- Inner segment of a robot's finger, for handshakes and light objects; it swings 80° from straight.
- Datum: knuckle axis; x toward the palm, y across, z toward the wrist, finger straight.
- Knuckle: a fixed 3 mm rod at the origin, between lugs 12.5 mm apart.
- A second fixed rod, 2 mm, at x -3.8, z -3.2.
- Drive: a 2 mm cross pin, 11 mm long, moves along z at x 6, from z -5 to +5, with up to 50 N. Its 3 mm rod comes from the wrist side.
- Outer segment: a 9 mm wide tongue on a 2 mm knurled pin at z -38.
- A 1.5 mm steel link runs from the second rod to x 3.8, z -41.2 and must stay hidden.
- Fingers stand 21 mm apart.
- 320 a year, used indoors.

Rod, drive pin, link and tongue all cross inside one small body, so I print it in tough resin: the deep, narrow inner slots would be slow to mill.

The hub is 12 mm wide, with 0.25 mm a side between the lugs, and 10 mm in radius. An open 2.2 mm fork takes the drive pin and lets it slide as the finger turns. At the ends of the swing the pin presses with 50/cos 40° = 65 N on 7.4 × 2 mm of resin, or 4.4 MPa.

The second rod runs in an arc slot of 5 mm radius, 2.5 mm wide, whose ends serve as the finger's stops about 3° beyond its swing.

A 3.6 mm slot down the middle clears the drive rod and the link; 1.5 mm skins hide the link front and back. The body is 19 mm wide, 2 mm from its neighbour. At the far end a 9.5 mm gap takes the tongue, and holes of 1.94 mm grip the pin's knurl.

The part in FreeCAD (millimetres):

```python
"""Finger root."""

import math

import FreeCAD as App
import Part
from FreeCAD import Vector

PHALANX, LEVER, CRANK, FINGER_RANGE = 38, 6, 5, 80
Y = Vector(0, 1, 0)


def peg(at, along, d, length):
    return Part.makeCylinder(d / 2, length, Vector(*at), along)


def block(x0, x1, y0, y1, z0, z1):
    return Part.makeBox(abs(x1 - x0), abs(y1 - y0), abs(z1 - z0), Vector(min(x0, x1), min(y0, y1), min(z0, z1)))


def plate(edges, width):
    """A closed profile on XZ, extruded to a width centred on y = 0."""
    face = Part.Face(Part.Wire(edges))
    return face.translated(Y * (-width / 2)).extrude(Y * width)


def outline(points, width):
    """A polygon on XZ, extruded to a width centred on y = 0."""
    corners = [Vector(x, 0, z) for x, z in points]
    return plate(Part.makePolygon(corners + corners[:1]).Edges, width)


def slot(length, d, width):
    """A slot along X, with its length from centre to centre."""
    a, r = length / 2, d / 2
    return plate([
        Part.LineSegment(Vector(-a, 0, r), Vector(a, 0, r)).toShape(),
        Part.Arc(Vector(a, 0, r), Vector(a + r, 0, 0), Vector(a, 0, -r)).toShape(),
        Part.LineSegment(Vector(a, 0, -r), Vector(-a, 0, -r)).toShape(),
        Part.Arc(Vector(-a, 0, -r), Vector(-a - r, 0, 0), Vector(-a, 0, r)).toShape(),
    ], width)


def polar(r, angle):
    """A point on XZ."""
    return Vector(r * math.cos(math.radians(angle)), 0, r * math.sin(math.radians(angle)))


def arc_slot(radius, start, end, d, width):
    """A slot along an arc about the origin, with round ends."""
    r, middle = d / 2, (start + end) / 2
    return plate([
        Part.Arc(polar(radius + r, start), polar(radius + r, middle), polar(radius + r, end)).toShape(),
        Part.Arc(polar(radius + r, end), polar(radius, end) + polar(r, end + 90), polar(radius - r, end)).toShape(),
        Part.Arc(polar(radius - r, end), polar(radius - r, middle), polar(radius - r, start)).toShape(),
        Part.Arc(polar(radius - r, start), polar(radius, start) + polar(r, start - 90), polar(radius + r, start)).toShape(),
    ], width)


FINGER_W = 19
FINGER_T = 17
ROOT_W = 12
ROOT_R = 10
TONGUE_W = 9
PIN_GRIP = 0.06  # a knurled pin's hole is so much under size

finger = block(-FINGER_T / 2, FINGER_T / 2, -FINGER_W / 2, FINGER_W / 2, -ROOT_R - 1 - PHALANX, -ROOT_R - 1)
finger = finger.makeFillet(6, [e for e in finger.Edges if abs(e.BoundBox.ZLength - PHALANX) < 0.01])
tip = slot(PHALANX, FINGER_T + 0.2, 2 * FINGER_W).rotated(Vector(0, 0, 0), Y, 90)
finger = finger.common(tip.translated(Vector(0, 0, -PHALANX / 2)))

root = peg((0, -ROOT_W / 2, 0), Y, 2 * ROOT_R, ROOT_W)
root = root.fuse(block(-7.5, 7.5, -ROOT_W / 2, ROOT_W / 2, -14, 0)).removeSplitter()
root = root.cut(peg((0, -ROOT_W, 0), Y, 2 * 1.62, 2 * ROOT_W))
root = root.cut(arc_slot(CRANK, 180 - FINGER_RANGE / 2, 180 + FINGER_RANGE / 2, 2.5, 2 * ROOT_W))  # its ends stop on the anchor rod
fork = slot(8, 2.2, 2 * ROOT_W).translated(Vector(LEVER + 3.8, 0, 0))
root = root.cut(fork.rotated(Vector(0, 0, 0), Y, FINGER_RANGE / 2))  # fork for the servo's pin

part = finger.fuse(root).removeSplitter()
part = part.cut(outline([(-11, 11), (11, 11), (11, -11), (7, -14), (7, -PHALANX), (-7, -PHALANX), (-7, -11), (-11, -6)], 2 * 1.8))
part = part.cut(block(-10, 10, -TONGUE_W / 2 - 0.25, TONGUE_W / 2 + 0.25, 8.6 - PHALANX, -PHALANX - 10))
part = part.cut(peg((0, -10, -PHALANX), Y, 2 - PIN_GRIP, 20))

result = part.removeSplitter()
Part.show(result)
```
